Design the pawl through which a circuit breaker's handle pushes its contacts shut. A latch props the pawl's free end; when the latch draws back, the pawl must swing away and let the contacts open.

Datum: the pivot axis.
- Pivot: a 2.0 mm steel pin. The axial space is 2.1 mm.
- Drive: a 1.4 mm wire hooked in 3.2 mm from the axis. It pushes with 27 N along a line that passes 1.0 mm from the axis.
- Latch: a flat face lying in the plane through the pivot and wire axes. It starts 6.0 mm from the pivot and runs outward.

The pawl must be free once the latch has moved 0.7 mm outward. The breaker may stay on for years, warm from its current, so the propped end must neither creep nor swell. 1,500,000 a year.

The load on the tip decides most of this. With 27 N acting 1.0 mm from the pivot and the tip 6.6 mm out, the latch sees 27 x 1.0 / 6.6 = 4 N, about a sixth.

The tail overlaps the latch by 0.6 mm, so it is free within the 0.7 allowed. Over the 1.8 mm thickness that makes a bearing area of 1.1 mm² and a pressure of about 4 MPa. This stands for years in warmth, so I choose PPS with 40% glass, which creeps little and takes up almost no water.

The bearing face lies in the plane through the pivot, as the latch's does, and begins at 5.2 mm, clear of the latch's edge at 6.0.

The bores have 0.15 mm of play. Between them stands a 1.35 mm web, and at least 0.8 mm surrounds the wire's hole. The pawl is a plain flat plate, moulded with the holes along the mould's pull.

The model, in CadQuery:

```python
"""Pawl."""

import cadquery as cq

PLAY = 0.15
PIN_D = 2
LATCH_Z = (-3, -1.2)
HUB_R = 2.2
PAWL_ARM = 3.2
PAWL_TAIL = 6.6
LINK_D = 1.4

thickness = LATCH_Z[1] - LATCH_Z[0]

arm = (
    cq.Workplane("XY", origin=(0, 0, LATCH_Z[0]))
    .polyline([
        (0, -2),
        (PAWL_ARM + 0.8, -1.6),
        (PAWL_TAIL - 1.4, 0),
        (PAWL_TAIL, 0),
        (PAWL_TAIL - 0.7, 1.3),
        (0, 2),
    ])
    .close()
    .extrude(thickness)
)

pawl = (
    cq.Workplane("XY", origin=(0, 0, LATCH_Z[0]))
    .circle(HUB_R)
    .extrude(thickness)
    .union(arm)
)

pawl = (
    pawl.faces(">Z").workplane(origin=(0, 0, 0))
    .hole(PIN_D + PLAY)
    .faces(">Z").workplane(origin=(PAWL_ARM, 0, 0))
    .hole(LINK_D + PLAY)
)

result = pawl
```
